Five leads leave a motor's frame through a slot cut in aluminium, whose edges would chafe them. This piece protects them.

- Slot: 13 mm along the motor, 16 across, corner radius 3.5. The wall is 9.5 thick in the middle and 9.9 at the slot's sides.
- Leads: three of 3 mm side by side at 5.2 pitch, and two of 1.6 in front of them.
- Above the wall, a gasket leaves an opening at least 16.6 wide across the motor, centred on the slot. Along the motor there are at least 11 mm from the slot's centre.
- It must stay put by itself while leads are drawn through from inside.
- Up to 100 °C, with vibration.
- 4,000 a year.

The bush has to hold without glue, stay soft and stand 100 °C, so it is moulded in silicone. The body is 13.4 x 16.4, which is 0.2 oversize on every side of the slot, and it grips by that squeeze. The grip is weak: the slot shortens the wall's girth by 2.4%, and silicone of about 2.5 MPa then presses on the slot with some 4 N in all. Even at a friction of 1, that holds only 4 N.

Three leads at 5.2 pitch are 13.4 wide, and the opening is 14 x 11. That leaves a 1.2 mm wall before squeezing.

A collar 1.5 high stops the bush from falling in. It overhangs the slot by 1.5 only at the front and rear. Across the motor it stays at 16.4, because the gasket leaves 16.6.

The body is 11.6 long, so it stands at least 1.7 past the inner edge of the wall and covers that edge too. A 0.5 mm chamfer at the bottom starts it in the slot, with the lips pinched together. The mould parts under the collar.

The squeeze alone wouldn't keep the bush in place: leads drawn from inside pull it outward, where the collar doesn't hold it, and a tug of more than about 4 N would bring it out. A single lead that is drawn taut with 10 N, and bends by 40° over the bush's edges, leaves half of that on the bush at a friction of 1: 5 N. So there is a lip under the wall at each of the slot's two sides, 6 long, 1.5 high and 1.5 out past the slot. It starts 10.1 below the collar, because the wall is 10.07 thick at the lip's tip. Loaded at its tip, a lip gives about 0.5 mm per newton, so it takes 3 N to bend it down by its own 1.5. Two lips and the squeeze would hold 2 x 3 + 4 = 10 N if the wall behind the lips stood firm. But it is only 1.2 thick and turns inward with them, so the bush holds somewhere between 4 and 10 N. Against that lead's 5 N the two lips have to add only 1 N, which is likely but not proven: the first mouldings are to be pulled outward with 5 N in a frame, before the rest are made. The front gets no lip, because the stator ends only 0.5 ahead of the slot. Silicone is soft enough for the lips to be pushed through the slot and pulled out of the mould.

The model, in CadQuery:

```python
"""Lead bush. It lines the leads' slot in the frame, hangs on its collar, and is kept in by two lips under the wall."""

import cadquery as cq

LEAD_IN = 0.5
LEAD_SLOT_L = 13
LEAD_SLOT_W = 16
LEAD_SLOT_R = 3.5
BUSH_WALL, BUSH_SQUEEZE, BUSH_L, BUSH_COLLAR = 1, 0.2, 11.6, 1.5
BUSH_LIP_AT, BUSH_LIP_L, BUSH_LIP = 10.1, 6, 1.5  # below the collar, along the motor, out past the slot

bush = (
    cq.Workplane("XY")
    .rect(LEAD_SLOT_L + 2 * BUSH_SQUEEZE, LEAD_SLOT_W + 2 * BUSH_SQUEEZE)
    .extrude(-BUSH_L)
    .edges("|Z")
    .fillet(LEAD_SLOT_R + BUSH_SQUEEZE)
    .faces("<Z")
    .chamfer(LEAD_IN)
)
collar = (
    cq.Workplane("XY")
    .rect(LEAD_SLOT_L + 2 * BUSH_COLLAR, LEAD_SLOT_W + 2 * BUSH_SQUEEZE)
    .extrude(BUSH_COLLAR)
    .edges("|Z")
    .fillet(LEAD_SLOT_R)
)
lips = (  # the lips, at the slot's two sides
    cq.Workplane("XY", origin=(0, 0, -BUSH_L))
    .rect(BUSH_LIP_L, LEAD_SLOT_W + 2 * BUSH_LIP)
    .extrude(BUSH_L - BUSH_LIP_AT)
)
opening = (
    cq.Workplane("XY", origin=(0, 0, -BUSH_L))
    .rect(LEAD_SLOT_L - 2 * BUSH_WALL, LEAD_SLOT_W - 2 * BUSH_WALL)
    .extrude(BUSH_L + BUSH_COLLAR)
    .edges("|Z")
    .fillet(LEAD_SLOT_R - BUSH_WALL)
)

result = bush.union(collar).union(lips).cut(opening)
```
